Design the hollow shaft that turns a robot's whole wrist about the forearm's axis. Distances run forward from its rear end.

- Drive: a 20-tooth pinion, module 1.25, its axis 46.25 mm away, with teeth from -2.5 to 10.5; the reduction is 2.7.
- Crossed-roller bearing, 70 mm bore: 27 to 40. A hardened seal collar, 70 mm bore: 40 to 65.
- The wrist housing, 70.03 mm bore, slides on from 65 to 120. At 79 it has six radial M5 screws, at 30° and every 60° on, and two 6 mm dowels at 0° and 180°.
- Inside turns a second shaft, 50 mm across, in a bush of 55 mm outside (1 to 11) and a 50 × 65 × 7 ball bearing (113 to 120).

The fixed housing round the gear has a 72 mm bore as far as 23. Peak torque is 110 N m, and the load bends the shaft with up to 150 N m at its bearing. It runs in grease. 300 a year.

Gear, bearing seats and wrist joint share one axis, so I make them in one piece, turned from 16MnCr5 tube. The teeth are hobbed and case-hardened, and the seats ground afterwards.

The reduction asks for 54 teeth. Their tips are 70 mm across, which leaves 1 mm all round in the housing. The gear is 10 mm wide, and a 63 mm neck ahead of it lets the hob run out. A 76 mm collar then stops the bearing's inner ring. It starts 15 mm from the teeth, so the hob must be a small one, 40 mm across: one of 50 mm would cut 0.8 mm into the collar. The seat is 70.02 mm for a press fit as far as the seal collar's end, then 70.00 so that the wrist housing slides on.

The rear bore takes the bush in a 12 mm deep seat. The front has a 7 mm seat for the ball bearing, and between them the bore opens to 59 mm. That leaves a 5.5 mm wall, where bending is only 150,000 × 35/584,000 = 9 MPa, leaving ample room for the screw and dowel holes.

The dowels carry the torque: 110/(2 × 0.035) = 1,570 N each, or 56 MPa in shear. The screws only hold.

The model, in CadQuery:

```python
"""The hollow shaft of axis 4. z runs forward, and z = 0 is where the wrist's axes cross, 147 mm ahead of the shaft's rear end."""

import math
import cadquery as cq

FOREARM_LENGTH = 803  # axis 3 to where axis 6 leaves the second slanted joint
WRIST_SPAN = 102  # between the wrist's two slanted joints, along its axis
LEAD_IN = 0.5
TIGHT = 0.01  # a side, under a bearing's ring or a bush


def spaced(count, first=0.0):
    return [first + 360 * k / count for k in range(count)]


def broken(points, c=LEAD_IN):
    """The section, drawn counter-clockwise, with a chamfer on each square outside corner that has room for one."""
    out = []
    for a, p, b in zip(points[-1:] + points[:-1], points, points[1:] + points[:1]):
        corner = cq.Vector(*p)
        u, v = corner - cq.Vector(*a), cq.Vector(*b) - corner
        square = abs(u.dot(v)) < 1e-6 and u.cross(v).z > 0
        if square and min(u.Length, v.Length) >= 3 * c:
            before, after = corner - u.normalized() * c, corner + v.normalized() * c
            out += [(before.x, before.y), (after.x, after.y)]
        else:
            out.append(p)
    return out


PRESSURE_ANGLE = 20
WRIST_BACKLASH = 0.05  # the wrist's spur gears have 0.1 of play in a mesh, which takes up 0.12 of run-out from hardening and of error in their centres


def involute(module, teeth, angle, backlash, r, k, side):
    """The point at the radius r on one flank of tooth k."""
    pitch_r = module * teeth / 2
    pressure = math.radians(angle)
    at_pitch, here = (math.tan(a) - a for a in (pressure, math.acos(min(pitch_r * math.cos(pressure) / r, 1))))
    half = (math.pi * module / 2 - backlash) / (2 * pitch_r) + at_pitch - here
    a = 2 * math.pi * k / teeth + side * half
    return (r * math.cos(a), r * math.sin(a))


def hob(module, teeth, z0, z1, backlash=WRIST_BACKLASH, angle=PRESSURE_ANGLE):
    """The gaps between the teeth from z0 to z1, the first tooth on +x."""
    pitch_r = module * teeth / 2
    root_r, tip_r = pitch_r - 1.25 * module, pitch_r + module
    middle_r = (root_r + tip_r) / 2

    def flank(r, k, side):
        return involute(module, teeth, angle, backlash, r, k, side)

    gaps = cq.Workplane("XY", origin=(0, 0, z0)).circle(module * (teeth / 2 + 2))
    gaps = gaps.moveTo(*flank(root_r, 0, -1))
    for k in range(teeth):
        if k > 0:
            gaps = gaps.lineTo(*flank(root_r, k, -1))
        gaps = (
            gaps.threePointArc(flank(middle_r, k, -1), flank(tip_r, k, -1))
            .lineTo(*flank(tip_r, k, 1))
            .threePointArc(flank(middle_r, k, 1), flank(root_r, k, 1))
        )
    return gaps.close().extrude(z1 - z0)


WRIST_MODULE, WRIST_TEETH = 1.25, (20, 54)
TUBE_END = 509
CROSSING = FOREARM_LENGTH - WRIST_SPAN  # axis 4 meets the first slanted joint
PLATE_T = 14
GEARS_FROM = TUBE_END + PLATE_T
SLOT, GEAR_WIDTH = 14, 10  # each pinion has its own place along the shafts
SLOTS = {6: GEARS_FROM, 5: GEARS_FROM + SLOT, 4: GEARS_FROM + 2 * SLOT}
GEAR_AT = {axis: x + 3 for axis, x in SLOTS.items()}
ROLLER_4 = (70, 100, 13)
BALL_50 = (50, 65, 7)
BUSH_SEATS = {4: 27.505, 5: 22.005}
SEAL_COLLAR = (70, 80, 25)
MAIN_BEARING_AT = 581
MAIN_BEARING_END = MAIN_BEARING_AT + ROLLER_4[2]
SECTION_FROM = MAIN_BEARING_END + SEAL_COLLAR[2] - CROSSING
SLEEVE_4_END = -27


def back(x):
    return x - CROSSING


GEAR_TIP = WRIST_MODULE * (WRIST_TEETH[1] / 2 + 1)
NECK_R, BUSH_SEAT, SLEEVE_4_ROOM = 31.5, 12, 29.5  # the neck lets the hob run out
SLEEVE_BORES = {4: 26, 5: 21}
GEAR_4, ROLLER_4_AT, SLEEVE_4_R = back(GEAR_AT[4]), back(MAIN_BEARING_AT), ROLLER_4[0] / 2
SLEEVE_4 = broken([
    (BUSH_SEATS[4], GEAR_4),
    (GEAR_TIP, GEAR_4),
    (GEAR_TIP, GEAR_4 + GEAR_WIDTH),
    (NECK_R, GEAR_4 + GEAR_WIDTH),
    (NECK_R, ROLLER_4_AT - 4),
    (38, ROLLER_4_AT - 2),
    (38, ROLLER_4_AT),
    (SLEEVE_4_R + TIGHT, ROLLER_4_AT),
    (SLEEVE_4_R + TIGHT, SECTION_FROM - 1),
    (SLEEVE_4_R, SECTION_FROM),
    (SLEEVE_4_R, SLEEVE_4_END),
    (BALL_50[1] / 2 - TIGHT, SLEEVE_4_END),
    (BALL_50[1] / 2 - TIGHT, SLEEVE_4_END - BALL_50[2]),
    (SLEEVE_4_ROOM, SLEEVE_4_END - BALL_50[2]),
    (SLEEVE_4_ROOM, ROLLER_4_AT + 8),
    (SLEEVE_BORES[4], ROLLER_4_AT + 4),
    (SLEEVE_BORES[4], GEAR_4 + BUSH_SEAT),
    (BUSH_SEATS[4], GEAR_4 + BUSH_SEAT),
])
SECTION_SCREWS, SECTION_DOWELS = spaced(6, 30), (0, 180)  # the dowels clock the wrist and carry the torque of axis 4
PULL_DOWEL = (6, 18, 4)  # ISO 8735: diameter, length, and the thread by which it is drawn out to take the wrist off
PULL_DOWEL_FITS = {"pin": 0.008, "section": -0.02, "sleeve": 0.02}  # the m6 pin is tight in the wrist housing ("section"), and slides in this shaft ("sleeve")
SLEEVE_4_HOLES = [(5, SECTION_SCREWS), (PULL_DOWEL[0] + PULL_DOWEL_FITS["sleeve"], SECTION_DOWELS)]

sleeve = cq.Workplane("XZ").polyline(SLEEVE_4).close().revolve(360, (0, 0, 0), (0, 1, 0))
sleeve = sleeve.cut(hob(WRIST_MODULE, WRIST_TEETH[1], GEAR_4, GEAR_4 + GEAR_WIDTH))
for d, angles in SLEEVE_4_HOLES:
    # from the axis out through the wall
    hole = cq.Workplane("YZ", origin=(0, 0, -68)).circle(d / 2).extrude(SLEEVE_4_R + 1)
    for a in angles:
        sleeve = sleeve.cut(hole.rotate((0, 0, 0), (0, 0, 1), a))

result = sleeve
```
